In a hydraulic tool's oil case, this part holds a ring-shaped rubber air bag against a plate, from within the bag.

- The bag's inside runs from 31.6 to 62.4 mm in diameter. It opens toward the plate from 39.6 to 54.4 mm diameter, between two lips 1.25 mm thick.
- Both lips must be pressed to 1 mm all round, oil-tight.
- The plate has a land of 40 to 54 mm diameter, 1 mm high, between the lips.
- Four 3.4 mm holes for M3 screws pass through plate and land on a 47 mm circle, 90 degrees apart. Screws enter from the plate's far side only.
- A 4 mm vent on the same circle, midway between two holes, must stay open to the bag.
- A fold of the bag hangs to 10 mm from the plate.
- The lips stretch over the part and must not be cut.
- Yearly need: 3,000.

The lips need even pressure all round from four screws, and nobody can hold a nut inside the bag. A flat steel ring with its own M3 threads answers both. At 3 mm thick it gives each screw six turns of thread, and it ends 4 mm from the plate, 6 mm short of the bag's fold.

The ring runs from 32.5 to 61.5 mm in diameter. That leaves about 0.45 mm to the bag's walls and covers each lip by about 3.5 mm. It seats metal to metal on the land, so the land's height sets the squeeze and not the screw torque.

A 4 mm hole continues the plate's vent. Without it the bag could not breathe.

I cut it by laser from S235 sheet, since a flat ring needs no die. Tumbling takes off the edges that could cut the lips, and zinc plating protects it from damp air drawn in through the vent.

CAD program (CadQuery, mm):

```python
"""Bag clamp. z = 0 is its face on the land, 1 mm from the plate."""

import math
import cadquery as cq


def polar(radius, *angles):
    return [(radius * math.cos(math.radians(a)), radius * math.sin(math.radians(a))) for a in angles]


DIAGONAL = (45, 135, 225, 315)
BAG_R = 23.5
CLAMP_W = 14.5
CLAMP_T = 3
BAG_SCREWS = polar(BAG_R, *DIAGONAL)
BAG_VENT = polar(BAG_R, 270)
BAG_VENT_D = 4


def bag_ring(width, length):
    return make_ring(2 * BAG_R - width, 2 * BAG_R + width, length)


def make_ring(bore, outside, length):
    return cq.Workplane("XY").circle(outside / 2).circle(bore / 2).extrude(length)


clamp = (
    bag_ring(CLAMP_W, CLAMP_T)
    .faces(">Z")
    .workplane(origin=(0, 0, CLAMP_T))
    .pushPoints(BAG_VENT)
    .hole(BAG_VENT_D)
    .faces(">Z")
    .workplane(origin=(0, 0, CLAMP_T))
    .pushPoints(BAG_SCREWS)
    .hole(3)
)

result = clamp
```
